A glass-lifting head swivels 90 degrees each way about an upright pin. This horizontal plate joins the swivel's tube to the head's two side cheeks and takes the turning drive. Dimensions from the swivel axis, forward positive:

- a 70 mm tube on the axis, welded in;
- the drive's output ring, 140 mm across, rests on top; eight M12 screws come from below on a 110 mm circle, the first at 22.5 degrees;
- cheek inner faces are 110 mm either side of the middle, and the cheeks begin 133 mm ahead;
- the fixed seat's front face is 102 mm behind the axis and reaches 64 mm to each side; nothing may touch it at any swivel angle.

Loads: 75 kN of forward pull from an 800 kg pane, and up to 4,300 Nm of drive torque at a start. Used outdoors. 150 a year.

The head must turn past the seat, so the plate has a waist. Round the tube it is 152 mm wide with a half-round back of 76 mm radius, which passes the seat by 26 mm at any angle. It widens only further forward, reaching the full 220 mm at 135 mm ahead. With the head swung a full 90 degrees, that wide part stands beside the seat and not in it. From there it runs on to 222 mm, which gives 87 mm of weld along each cheek.

It is laser-cut from 12 mm S355. The weakest section passes the tube's hole and a pair of screw holes, where about 820 mm² is left, or 91 MPa under 75 kN.

The tube's hole is 70.4 mm, for a slip fit before welding. Eight 13.5 mm holes clear the M12 screws. On their 55 mm radius, 4,300 Nm is 9.8 kN each.

The model, in CadQuery:

```python
"""Drive plate."""

import cadquery as cq

PLATE = 12
WELD_GAP = 0.4  # round a boss or tube that is welded into a cut hole
CLEAR = {3: 3.4, 4: 4.5, 5: 5.5, 6: 6.6, 8: 9, 10: 11, 12: 13.5, 16: 17.5, 20: 22}
SWIVEL_TUBE = (70, 127)
SWIVEL_Y = 76
SWIVEL_NOSE = 222
WORM_RING_BOLTS = (110, 8, 22.5)
SLIDE_Y = 110


def swivel_blank():
    flat = 0.1  # half the straight left between the two rounded rear corners
    plate = (
        cq.Workplane("XY")
        .moveTo(-SWIVEL_Y, -flat)
        .lineTo(-SWIVEL_Y, flat)
        .tangentArcPoint((-flat, SWIVEL_Y), relative=False)
        .lineTo(98, SWIVEL_Y)
        .lineTo(135, SLIDE_Y)
        .lineTo(SWIVEL_NOSE, SLIDE_Y)
        .lineTo(SWIVEL_NOSE, -SLIDE_Y)
        .lineTo(135, -SLIDE_Y)
        .lineTo(98, -SWIVEL_Y)
        .lineTo(-flat, -SWIVEL_Y)
        .tangentArcPoint((-SWIVEL_Y, -flat), relative=False)
        .close()
        .extrude(PLATE)
    )
    plate = plate.edges("|Z").filter(lambda e: abs(e.Center().x - 98) < 0.01).fillet(30)
    return plate.faces(">Z").workplane(origin=(0, 0, 0)).hole(SWIVEL_TUBE[0] + WELD_GAP)


pcd, count, start = WORM_RING_BOLTS
result = (
    swivel_blank()
    .faces(">Z")
    .workplane(origin=(0, 0, 0))
    .polarArray(pcd / 2, start, 360, count)
    .hole(CLEAR[12])
)
```
